Wafer carriers stand in our racks on three supports each, which meet the radial 90° V grooves (SEMI E57) in the carrier's base. Design that support.

Heights are from the deck's top, on the support's axis. The seated groove's apex is at 14.5 mm. Contact must be on the 45° flanks, 4 mm from the axis, and never at the apex. Operators lower carriers by hand, so the groove slides over the support before it settles.

The support stands in an 8 mm hole through the 1.5 mm deck and a 1.5 mm rib below it, and must stay within 0.1 mm of the hole's centre. A serrated M6 flange nut, 6 mm high, is tightened from underneath; no tool may grip the part that touches carriers. A cover lies 40 mm down.

Worst load: 50 kg on a two-place shelf, with 40% of a carrier's weight on one support, so 245 × 0.4 = 98 N. Static must drain to earth through it. Isopropanol is used daily. Quantity: 3,240 a year.

Every feature is round except the key socket, so the pin is turned from 304 bar in one piece and polished. Bare stainless drains static and stands isopropanol.

**Head.** It is 12 mm across and 13 mm high, so the tip stays 1.5 mm below the groove's apex. An arc of 15 mm radius touches the flanks at 45°, 4 mm from the axis and 10.5 mm up. Blends of about 2.5 mm round the tip and rim, so a sliding groove meets no edge.

**Seat.** The shoulder bears on a ring between 8 and 12 mm, 63 mm², so 98 N gives 1.6 MPa. A 7.9 mm spigot can shift only 0.05 mm from the hole's centre. It is 1.3 mm long and stays within the deck.

**Shank.** A 4.7 mm neck gives the M6 thread its run-out. The shank reaches 12 mm down, 3 mm past the nut. A 3 mm hexagon socket in its end takes a key that holds the pin from below while the nut turns. The pilot hole goes 1 mm deeper than the broached hexagon.

The model, in build123d:

```python
"""Pin."""

from math import sqrt
from build123d import *

VENT_D = 8
PIN_D, PIN_H, DOME_R, CONTACT_R, APEX = 12, 13, 15, 4, 14.5
DOME = (CONTACT_R - DOME_R / sqrt(2), APEX - CONTACT_R - DOME_R / sqrt(2))  # centre of the arc that bears at 45 degrees
BLEND_R = (DOME_R**2 - DOME[0] ** 2 - (PIN_H - DOME[1]) ** 2) / (2 * (DOME_R - PIN_H + DOME[1]))  # rounds the tip fully, and the rim
TIP = (0, PIN_H - BLEND_R)
RIM = (PIN_D / 2 - BLEND_R, DOME[1] + sqrt((DOME_R - BLEND_R) ** 2 - (PIN_D / 2 - BLEND_R - DOME[0]) ** 2))
DOME_ENDS = [tuple(c + (b - c) * DOME_R / (DOME_R - BLEND_R) for b, c in zip(blend, DOME)) for blend in (TIP, RIM)]
CROWN = [(0, PIN_H), *DOME_ENDS, (PIN_D / 2, RIM[1])]  # ends of the arcs about TIP, DOME and RIM
KEY_AF, KEY_L, PILOT_D, PILOT_L, POINT_L = 3, 3, 3.1, 4, 0.9  # a hexagon key in the shank holds the pin while its nut is turned
SPIGOT_D, SPIGOT_L, NECK_D, NECK_L, PIN_M, SHANK_L = VENT_D - 0.1, 1.3, 4.7, 2, 6, 12

neck, floor, lead_in = -SPIGOT_L - NECK_L, PILOT_L - SHANK_L, (PIN_M - NECK_D) / 2
with BuildPart() as pin:
    with BuildSketch(Plane.XZ):
        with BuildLine():
            Polyline(CROWN[-1], (PIN_D / 2, 0), (SPIGOT_D / 2, 0), (SPIGOT_D / 2, -SPIGOT_L), (NECK_D / 2, -SPIGOT_L), (NECK_D / 2, neck),
                     (PIN_M / 2, neck), (PIN_M / 2, lead_in - SHANK_L), (NECK_D / 2, -SHANK_L),
                     (PILOT_D / 2, -SHANK_L), (PILOT_D / 2, floor), (0, floor + POINT_L), CROWN[0])
            for start, end, radius in zip(CROWN, CROWN[1:], (BLEND_R, DOME_R, BLEND_R)):
                RadiusArc(start, end, radius)
        make_face()
    revolve(axis=Axis.Z)
    with BuildSketch(Plane.XY.offset(-SHANK_L)):
        RegularPolygon(KEY_AF / 2, 6, major_radius=False)
    extrude(amount=KEY_L, mode=Mode.SUBTRACT)

result = pin.part
```
